Job: clamp two bearings on a hollow motor shaft from its rear end, and carry the ring magnet of the angle sensor. Distances run rearward from the rear face of the rear bearing, in mm.

- Shaft: M15 × 0.5 external thread, ending at 3.3, with a 12.5 bore for cables that must not chafe on its end.
- The clamp acts on the inner ring only (15 to 16.9 diameter). The bearing's outer ring and the frame stand still, and the frame has a 23.8 bore from 0.3 rearward.
- Tightening torque 3 N m, about 1,000 N of clamp. Bearing widths vary a little, and the clamp must still reach them.
- Magnet: 23 × 17 × 3, brittle, fitted after tightening, at 1.5 to 4.5. It must run centred and survive a warm motor.
- A circuit board lies at 6.1, with solder legs down to 5.5 outside 9.6 radius.
- 3,000 a year.

Thread, clamping face and magnet seat must run true together, so they are turned in one chucking from 6061-T6 bar, which also keeps steel away from the sensor's magnet.

A nose 0.5 mm long and 16.8 mm across touches the inner ring alone and holds the 20 mm flange off the fixed outer ring. The thread is 2.7 mm long; 1,000 N over half its cylinder, 64 mm², is 16 MPa. Behind it, past a 1 mm undercut, a lip of 12.5 mm bore covers the shaft's end for the cables. It stays 0.4 mm off that end, so the collar always tightens on the bearings first.

The magnet rests against the flange. A pilot 0.6 mm long and 16.9 mm across centres it, and the rest of the seat is 16.6 mm, which leaves 0.2 mm all round for silicone adhesive. That gives when the aluminium grows more than the magnet. Two slots across the rear face, 2 mm wide and 1 mm deep, take a ring key. They cut through the bore's chamfer, which alone would leave sharp corners against the cables. So the slots' edges at the bore are broken too, by at least 0.2 mm, to match the rest of the bore's rear edge.

CAD program (FreeCAD, mm):

```python
"""Shaft collar.

Z runs forward from the collar's rear face, which lies 5.3 behind the rear bearing's rear face.
A name that ends in _AT is a depth from the motor's rear face.
"""

import FreeCAD as App
import Part
from FreeCAD import Vector

BORE_D = 12.5
SEAM_EDGE = 0.1
LEAD_IN = 0.3
COLLAR_THREAD = (15.0, 0.5)
COVER_L = 12.0
BASE_AT = COVER_L
REAR_SEAT_Z = 3.3
ABUTMENT_D = 16.8  # of the nose, which touches the inner ring only
SHAFT_AT = 12.0
BORE_EDGE = 0.2
COLLAR_AT = 10.0
COLLAR_L = BASE_AT + REAR_SEAT_Z - COLLAR_AT
LIP_GAP = 0.4  # the lip stays off the shaft's end, even with the narrowest bearings
COLLAR_LIP = SHAFT_AT - LIP_GAP - COLLAR_AT
COLLAR_D, COLLAR_SEAT_L, COLLAR_NOSE_L = 20.0, 3.8, 0.5  # the seat keeps the magnet 1.0 off the board's solder legs
KEY_SLOT_W, KEY_SLOT_DEPTH = 2.0, 1.0
KEY_SLOT_FLARE = 0.5  # the bar that breaks the slots' edges is this much wider on each side, and deeper
UNDERCUT_D, UNDERCUT_W = 15.1, 1.0
ENCODER_BORE = 17.0
ENCODER_PILOT_D, ENCODER_PILOT_L, ENCODER_SEAT_D = ENCODER_BORE - 0.1, 0.6, ENCODER_BORE - 0.4


def half_section(*corners):
    """A turned piece's section from (diameter, z) corners; a third number chamfers that corner."""
    points = []
    for i, (d, z, *size) in enumerate(corners):
        corner = Vector(d / 2, 0, z)
        if size:
            for other in (corners[i - 1], corners[(i + 1) % len(corners)]):
                side = Vector(other[0] / 2, 0, other[1]) - corner
                side.normalize()
                points.append(corner + side * size[0])
        else:
            points.append(corner)
    return Part.Face(Part.makePolygon(points + [points[0]]))


thread_z, pilot_z, nose_z = COLLAR_LIP + UNDERCUT_W, COLLAR_SEAT_L - ENCODER_PILOT_L, COLLAR_L - COLLAR_NOSE_L
# A bar that lies free in the bore; its ends taper by 45 degrees into the slots, and meet their walls BORE_EDGE outside the bore
bar_w, bar_l, bar_h = KEY_SLOT_W + 2 * KEY_SLOT_FLARE, BORE_D + 2 * BORE_EDGE + 2 * KEY_SLOT_FLARE, 2 * (KEY_SLOT_DEPTH + KEY_SLOT_FLARE)
edge_break = Part.makeBox(bar_w, bar_l, bar_h, Vector(-bar_w / 2, -bar_l / 2, -bar_h / 2))
end_edges = [e for e in edge_break.Edges if abs(e.CenterOfMass.y) > bar_l / 4]
edge_break = edge_break.makeChamfer(2 * KEY_SLOT_FLARE, end_edges)

collar = half_section(
    (BORE_D, 0, BORE_EDGE), (ENCODER_SEAT_D, 0, LEAD_IN), (ENCODER_SEAT_D, pilot_z - LEAD_IN), (ENCODER_PILOT_D, pilot_z),
    (ENCODER_PILOT_D, COLLAR_SEAT_L), (COLLAR_D, COLLAR_SEAT_L), (COLLAR_D, nose_z, SEAM_EDGE), (ABUTMENT_D, nose_z), (ABUTMENT_D, COLLAR_L, SEAM_EDGE),
    (COLLAR_THREAD[0], COLLAR_L, SEAM_EDGE), (COLLAR_THREAD[0], thread_z), (UNDERCUT_D, thread_z), (UNDERCUT_D, COLLAR_LIP), (BORE_D, COLLAR_LIP, SEAM_EDGE),
).revolve(Vector(0, 0, 0), Vector(0, 0, 1), 360)
# Slots for a ring key, which reaches them inside the magnet
collar = collar.cut(Part.makeBox(KEY_SLOT_W, COLLAR_D, KEY_SLOT_DEPTH, Vector(-KEY_SLOT_W / 2, -COLLAR_D / 2, 0)))
# Break the slots' edges at the bore, where the cables pass
collar = collar.cut(edge_break).removeSplitter()

result = collar
Part.show(result)
```
